A small gear motor moves the slide of a roughness tester through a screw and a 7 mm long nut with an M5 x 0.5 thread, and the slide must stay put when the power is off. Measured rearwards from the rear face of the front bearing, the nut's centre travels from 5.9 to 27.9 mm, the rear bearing starts at 31.9 mm, and a coupling hub with a 3 mm bore and an M2 set screw lies from 38.9 to 42.9 mm; both bearings are 3 x 7 x 3 mm with inner rings 4.3 mm across, and a washer pushes the front one rearwards with 8 N. The screw is fitted from the front through nut, rear bearing and hub, may not stand out of the front bearing, and takes 2 N of thrust in use and 15 N mm if the slide jams; 1,200 are needed a year.

Every diameter is concentric, so the screw is turned, in free-cutting 303 stainless, and only the flat is milled.

Two 4 mm shoulders, 31.9 mm apart, bear on the inner rings and stay clear of the outer ones, so the washer preloads both bearings through the screw. They are also thinner than the thread's root, which gives the threading tool a run-out. Nothing behind the thread is thicker than 4 mm, so the screw passes through its nut.

The thread is 28.5 mm long. Only at the very end of the travel does the nut overhang it, by 1 mm. Its lead angle is about 2 degrees, too flat for the slide to drive it back.

The ends are 2.98 mm in diameter and slide in the 3 mm bores. A flat 4.5 mm long takes the set screw. There the section still holds a 2.49 mm circle, and 15 N mm gives 16 x 15/(π x 2.49³) = 5 MPa.

CAD program (OpenSCAD, mm):

```openscad
// Feed screw, standing on its front end; z runs rearwards.
// The rear face of the front bearing is at z = 2.9.
// SCREW_X, THREAD_X, NUT_BAY and BEARINGS count from the front of the drive unit, 6.1 ahead of that face.

$fn = 96;

END_T = 3;
NUT_BAY = [8, 38];
SCREW_D = 5;
SCREW_X = [3.2, 49];
THREAD_X = [8, 36.5];
JOURNAL = 3;
BEARING_W = 3;
SHOULDER = 4;
BEARINGS = [END_T + 0.1, NUT_BAY[1]];
SEAT_D = JOURNAL - 0.02;
FLAT = 1;  // set screw flats, from the axis
FLAT_L = 4.5;
CHAMFER = 0.3;
eps = 0.01;

length = SCREW_X[1] - SCREW_X[0];

// Half section: radius along x, length along y.
module feed_profile() {
    seat = SEAT_D / 2;
    shoulder = SHOULDER / 2;
    thread = SCREW_D / 2;
    z = [for (x = [BEARINGS[0] + BEARING_W, THREAD_X[0], THREAD_X[1], NUT_BAY[1]]) x - SCREW_X[0]];

    polygon([
        [0, 0],
        [seat - CHAMFER, 0],
        [seat, CHAMFER],
        [seat, z[0]],
        [shoulder, z[0]],
        [shoulder, z[1]],
        [thread - CHAMFER, z[1]],
        [thread, z[1] + CHAMFER],
        [thread, z[2] - CHAMFER],
        [thread - CHAMFER, z[2]],
        [shoulder, z[2]],
        [shoulder, z[3]],
        [seat, z[3]],
        [seat, length - CHAMFER],
        [seat - CHAMFER, length],
        [0, length]
    ]);
}

difference() {
    rotate_extrude() feed_profile();
    translate([-JOURNAL / 2, FLAT, length - FLAT_L])
        cube([JOURNAL, JOURNAL - FLAT, FLAT_L + eps]);
}
```
